- Protects the contacts of a network plug in shipping and storage; 100,000 a year.
- Must stay on when the cable is handled, and come off by hand without tools. Reused now and then.
- Plug: 18.35 wide, 8.5 high, straight for 53 mm from its nose; then the underside slopes down. A release grip begins 64 mm from the nose.
- For its first 8 mm the nose is only a hood, 6 to 8.5 mm above the underside, open at the front, below and at the sides. The contact card's edge lies 1.7 mm inside it, 2.25 to 3.25 mm above the underside, and must not be touched.
- Solid front face for a stop: only 6 to 8 mm above the underside, and within 5.4 mm of centre only up to 7 mm.
- Dry indoor storage, 0 to 70 °C. Plated metal must not be scratched.

The plug has to be gripped without scratching, so the cap is soft: TPE, injection moulded on one long core. A 1.1 wall and half a degree of draft let it strip off that core.

Draft means the walls fit loosely toward the mouth, so they can't do the gripping. Four inner ribs do, two above and two below, each squeezed by 0.25; the lower two bear only behind the hood, from 8 mm on. All four keep full height for 26 mm and fade into the walls by 27.6, which guides the nose in. They stand 6.8 either side of centre, where the nose has a solid face; a step in the upper ribs stops against it and keeps the cap off the card.

The mouth ends at 53 mm, where the plug's underside begins to slope. Two ears there, 12 wide and 17 across, give the thumb an edge to push. Ahead of the nose the cap steps down to a flat tip 5 thick, which can be pinched.

The part in CadQuery (millimetres):

```python
"""Dust cap. x runs from the plug's nose toward its cable; z = 0 is the plug's mid-height, 4.25 above its underside."""

from math import radians, tan
import cadquery as cq

WIDTH = 18.35
HEIGHT = 8.5
SIDE, MID = WIDTH / 2, HEIGHT / 2
ROOT_R = 0.4
END_DRAFT = 0.15
CAP_MOUTH, CAP_STEP, CAP_TIP, CAP_TIP_THICK = 53, -5.2, -13, 5
CAP_WALL, CAP_DRAFT, CAP_R, CAP_STEP_R = 1.1, 0.5, 1.4, (1.4, 1.8)
CAP_EAR_THICK, CAP_EAR_WIDTH, CAP_EAR_SPAN = 1.6, 12, 17
CAP_GATE, CAP_GATE_STUB = (3.5, 0.8), 0.15  # the gate's stub on the tip
RIB_Y, RIB_WIDTH, RIB_X, RIB_GRIP, RIB_STOP = 6.8, 1.2, (26, 30), 0.25, 1.2


def both_sides(points):
    """An outline that is symmetric about the x axis, from one half."""
    return [(x, -y) for x, y in points] + points[::-1]


def cap_body(inset):
    """The cap's outside, or with inset its inside: a drafted sleeve that steps down to a flat tip."""
    def grown(half, x):
        return half + CAP_WALL - inset + tan(radians(CAP_DRAFT)) * (x - CAP_STEP)

    tip, step, neck = CAP_TIP + inset, CAP_STEP + inset, CAP_TIP_THICK / 2 - inset
    root = step - CAP_STEP_R[0]
    outline = both_sides([(tip, neck - END_DRAFT), (root, neck), (step, grown(MID, step)), (CAP_MOUTH, grown(MID, CAP_MOUTH))])
    side = (
        cq.Sketch()
        .polygon(outline + outline[:1])
        .vertices(">>X[1]").fillet(CAP_STEP_R[0] + inset)
        .reset()
        .vertices(">>X[-2]").fillet(CAP_STEP_R[1] - inset)
        .reset()
    )
    plan = (
        cq.Workplane("XY")
        .polyline(both_sides([(tip, grown(SIDE, tip)), (CAP_MOUTH, grown(SIDE, CAP_MOUTH))]))
        .close()
        .extrude(HEIGHT, both=True)
    )
    return (
        cq.Workplane("XZ")
        .placeSketch(side)
        .extrude(WIDTH, both=True)
        .intersect(plan)
        .edges()
        .filter(lambda e: e.Center().x < CAP_MOUTH - 1 and (abs(e.Center().y) > 1 or e.Center().x < tip + 0.01))
        .fillet(CAP_R - inset)
    )


# they grip the shell, and their step stops its nose
ribs = (
    cq.Workplane("XZ", origin=(0, -RIB_Y, 0))
    .polyline([(CAP_STEP, MID - RIB_STOP), (0, MID - RIB_STOP), (0, MID - RIB_GRIP), (RIB_X[0], MID - RIB_GRIP),
               (RIB_X[1], MID + CAP_WALL), (CAP_STEP, MID + CAP_WALL)])
    .close()
    .extrude(RIB_WIDTH / 2, both=True)
    .mirror("XY", union=True)
    .mirror("XZ", union=True)
)
room = cap_body(CAP_WALL).cut(ribs)

# ears to push it off by
ears = (
    cq.Workplane("YZ", origin=(CAP_MOUTH, 0, 0))
    .rect(CAP_EAR_WIDTH, CAP_EAR_SPAN)
    .extrude(-CAP_EAR_THICK)
    .edges("|X").fillet(CAP_R)
    .faces("<X").edges().fillet(ROOT_R)
)
gate = cq.Workplane("YZ", origin=(CAP_TIP, 0, 0)).slot2D(*CAP_GATE).extrude(-CAP_GATE_STUB)
cap = ears.union(cap_body(0)).cut(room).union(gate)

result = cap
```
